On a welding carriage, the torch's hose hangs from a hook so that its weight does not pull on the torch. This arm joins the hook's elbow to an upright post.

- At the post: an M6 stud with a wing nut. A friction washer 18 across lies on one side of the arm, a steel washer 14 across on the other.
- The arm must swing about the stud, and also slide so that the distance from stud to elbow can be set from 26 to 124 mm.
- At the elbow: an M6 screw fixed in the arm, on which the hook's part turns. Its head, 3.3 mm high, lies on the post's side, where the friction washer leaves only 1 mm, so the arm is swung clear of the post before it is shortened. A friction washer 18 across lies against the arm.
- The hook hangs up to 84 mm beyond the elbow, with 10 N of hose.
- Spatter; users handle it all day.
- 1,200 a year.

The arm is a flat bar with one slot and one thread, laser-cut from S235 plate and chromed.

The slot is 6.5 mm wide and 104 long, so the M6 stud can both turn and slide in it over 98 mm. An M6 thread at 124 mm from the outermost stud position holds the elbow's screw. The plate is 6 mm thick, which gives that thread one diameter of depth without a nut on the post's side.

At 16 mm wide, the arm keeps a rail of 4.75 mm on each side of the slot, of which 3.75 mm is flat for the washers to grip. Strength is no issue. With everything stretched out, 10 N at 208 mm gives 2.1 N m at the stud. The rails are joined only at the slot's ends, so each also bends by itself. Halfway along the slot the moment is 1.58 N m; the rails, 11.25 mm apart between centres, take it as 140 N of push and pull, or 5 MPa. Each rail also carries 5 N over 50 mm, which on its 21.5 mm³ adds 12 MPa. Together that is 17 MPa, against a yield strength of 235 MPa.

The ends run 9 mm past the outer stud position and the thread, with corners rounded to 4 mm for the hand. As the laser leaves them, the edges along the plate's faces are square and could cut a hand. They are broken by 0.5 mm all round, the slot's too, before chroming.

The model, in OpenSCAD:

```openscad
// Cable arm. Lies along x from the wing nut on the post to the elbow.

$fn = 96;

ARM_T = 6;
ARM_W = 16;
ARM_L = 124;
ARM_END = 9;
ARM_R = 4;
ARM_SLOT = 98;
ARM_SLOT_W = 6.5;
ARM_EDGE = 0.5;  // broken before chroming, for the hand
ARM_TAP = 6;
LEAD_IN = 0.3;
eps = 0.01;

// A plate with rounded corners, its top and bottom edges broken.
module blank() {
    hull()
        for (x = [-ARM_END + ARM_R, ARM_L + ARM_END - ARM_R], y = [-1, 1])
            translate([x, y * (ARM_W / 2 - ARM_R), 0]) {
                cylinder(h = ARM_T, r = ARM_R - ARM_EDGE);
                translate([0, 0, ARM_EDGE])
                    cylinder(h = ARM_T - 2 * ARM_EDGE, r = ARM_R);
            }
}

// A 45 degree countersink that opens a bore of radius r at z = 0, upwards into the metal.
module mouth(r, size) {
    translate([0, 0, -eps])
        cylinder(h = size + 2 * eps, r1 = r + size + eps, r2 = r - eps);
}

module slot_ends() {
    reach = (ARM_SLOT + 6 - ARM_SLOT_W) / 2;
    for (side = [-1, 1])
        translate([ARM_SLOT / 2 + side * reach, 0, 0])
            children();
}

module slot() {
    r = ARM_SLOT_W / 2;
    hull()
        slot_ends()
            translate([0, 0, -1])
                cylinder(h = ARM_T + 2, r = r);
    hull()
        slot_ends()
            mouth(r, ARM_EDGE);
    translate([0, 0, ARM_T])
        mirror([0, 0, 1])
            hull()
                slot_ends()
                    mouth(r, ARM_EDGE);
}

module tapped_hole() {
    translate([ARM_L, 0, -1])
        cylinder(h = ARM_T + 2, d = ARM_TAP);
    translate([ARM_L, 0, ARM_T])
        mirror([0, 0, 1])
            mouth(ARM_TAP / 2, LEAD_IN);
}

difference() {
    blank();
    slot();
    tapped_hole();
}
```
